A survey drone's electronics need a roof that keeps out dew and dust and comes off for service. It closes a body shell with 2 mm walls, 235 mm wide and 290 mm long, with flats 141 mm from the centre on the diagonals. Measured from the top of the deck inside, the shell's rim curves from 16.5 mm high at mid-flank down to 2.5 mm at nose and tail, and carries a foam strip 2.5 mm thick that should be pressed to 1.75 mm. The flanks have four 3.4 mm holes for M3 screws, 45 mm ahead of and behind the centre and 8 mm above the deck. A flight controller, 44 x 90 mm, stands 25 mm above the deck in the middle. The load is handling only; 60 are needed a year.

The rim curves in two directions, and 60 roofs a year don't pay for a mould, so this is printed in PA12 powder in one piece and dyed.

The skin is 2.2 mm thick and follows the rim's curve, so the foam is pressed evenly all round. A lip 1.7 mm thick reaches down inside the shell with 0.3 mm of play and centres the roof. Four tabs behind the flanks take melted-in M3 inserts, so the screws go in from the side and leave the roof without holes.

A centre strip is raised by 2.5 mm and hollowed from below. That keeps its skin near 2 mm and leaves 8 to 9 mm over the controller for plugs and leads. A narrow ridge runs along the strip, and a swept rib lies over each rear corner.

CAD program (CadQuery, mm):

```python
"""Canopy. z is the height above the ground that the drone stands on; the top of the deck is at z = 481, and the nose points to -Y."""

import math
import cadquery as cq

BODY_X, BODY_Y, BODY_R = 117.5, 145, 141
WALL = 2
ROOF_Z, ROOF_DROP, ROOF_FALL = 514.5, 27, 13  # the crown, and its fall to the nose and to the flank
STRIP_H, STRIP_END, STRIP_MIDDLE = 2.5, (58, 160), 70.5
REAR_RIB = ((69, 122), (88, 70), (108, 38), (115, 56), (96, 88))  # tip, inner flank, two corners, outer flank
BOSS_D = 50
CANOPY_T = 2.2
CANOPY_SCREW = (45, 489)  # y and z, in the flanks
SCREW_D = 4
SIDES = (1, -1)
LOW, HIGH = 470, 530  # limits of the upright blocks that trim the roof's layers


def body(inset):
    """Straight flanks, a flat at each arm, a round nose and tail."""
    x, y, r = BODY_X - inset, BODY_Y - inset, BODY_R - inset
    flank, cheek = r * math.sqrt(2) - x, ((r - BOSS_D / 2) / math.sqrt(2), (r + BOSS_D / 2) / math.sqrt(2))
    return (
        cq.Workplane(origin=(0, 0, LOW))
        .moveTo(cheek[0], -cheek[1])
        .lineTo(x, -flank)
        .lineTo(x, flank)
        .lineTo(cheek[0], cheek[1])
        .threePointArc((0, y), (-cheek[0], cheek[1]))
        .lineTo(-x, flank)
        .lineTo(-x, -flank)
        .lineTo(-cheek[0], -cheek[1])
        .threePointArc((0, -y), (cheek[0], -cheek[1]))
        .close()
        .extrude(HIGH - LOW)
        .edges("|Z")
        .edges("<X or >X")
        .fillet(10)
    )


def roof_height(x, y):
    return ROOF_Z - ROOF_DROP * abs(y / BODY_Y) ** 2.8 - ROOF_FALL * abs(x / BODY_X) ** 5


def roof_layer(low, high):
    """The layer between two heights over the roof's crown."""
    sections = []
    for y in range(-156, 157, 26):
        skins = [[cq.Vector(x, y, roof_height(x, y) + lift) for x in range(-126, 127, 18)] for lift in (low, high)]
        edges = [cq.Edge.makeSpline(s) for s in skins]
        edges += [cq.Edge.makeLine(skins[0][k], skins[1][k]) for k in (0, -1)]
        sections.append(cq.Wire.assembleEdges(edges))
    return cq.Workplane(obj=cq.Solid.makeLoft(sections))


def strip(inset):
    """The canopy's centre strip."""
    x, y, middle = STRIP_END[0] - inset, STRIP_END[1], STRIP_MIDDLE - inset
    return (
        cq.Workplane(origin=(0, 0, LOW))
        .moveTo(x, -y)
        .threePointArc((middle, 0), (x, y))
        .lineTo(-x, y)
        .threePointArc((-middle, 0), (-x, -y))
        .close()
        .extrude(HIGH - LOW)
    )


def rear_rib(i):
    """A swept rib over a rear corner."""
    tip, inner, first, second, outer = [(i * u, v) for u, v in REAR_RIB]
    return (
        cq.Workplane(origin=(0, 0, LOW))
        .moveTo(*tip)
        .threePointArc(inner, first)
        .lineTo(*second)
        .threePointArc(outer, tip)
        .close()
        .extrude(HIGH - LOW)
    )


whole, hollow = body(0), strip(WALL).intersect(body(5))
raised = strip(0)
for i in SIDES:
    raised = raised.union(rear_rib(i))

part = roof_layer(-CANOPY_T, 0).intersect(whole)
part = part.union(roof_layer(-1, STRIP_H).intersect(raised.intersect(body(0.4))))
part = part.cut(roof_layer(-3, 0.4).intersect(hollow))

# ridge
middle = cq.Workplane(origin=(0, 0, LOW)).box(3, 320, HIGH - LOW, centered=(True, True, False))
part = part.union(roof_layer(2, STRIP_H + 0.7).intersect(body(1).intersect(middle)))

# lip inside the shell
part = part.union(roof_layer(-7, -1.5).intersect(body(WALL + 0.3).cut(body(4))))

# screw tabs in the flanks
tab_z = CANOPY_SCREW[1] - 4.5
tabs = (
    cq.Workplane(origin=(0, 0, tab_z))
    .rarray(2 * (BODY_X - WALL - 4.2), 2 * CANOPY_SCREW[0], 2, 2)
    .rect(8, 10)
    .extrude(520 - tab_z)
    .cut(roof_layer(-1.2, 60))
)
screws = (
    cq.Workplane("YZ")
    .pushPoints([(j * CANOPY_SCREW[0], CANOPY_SCREW[1]) for j in SIDES])
    .circle(SCREW_D / 2)
    .extrude(BODY_X, both=True)
)
part = part.union(tabs).cut(screws)

result = part
```
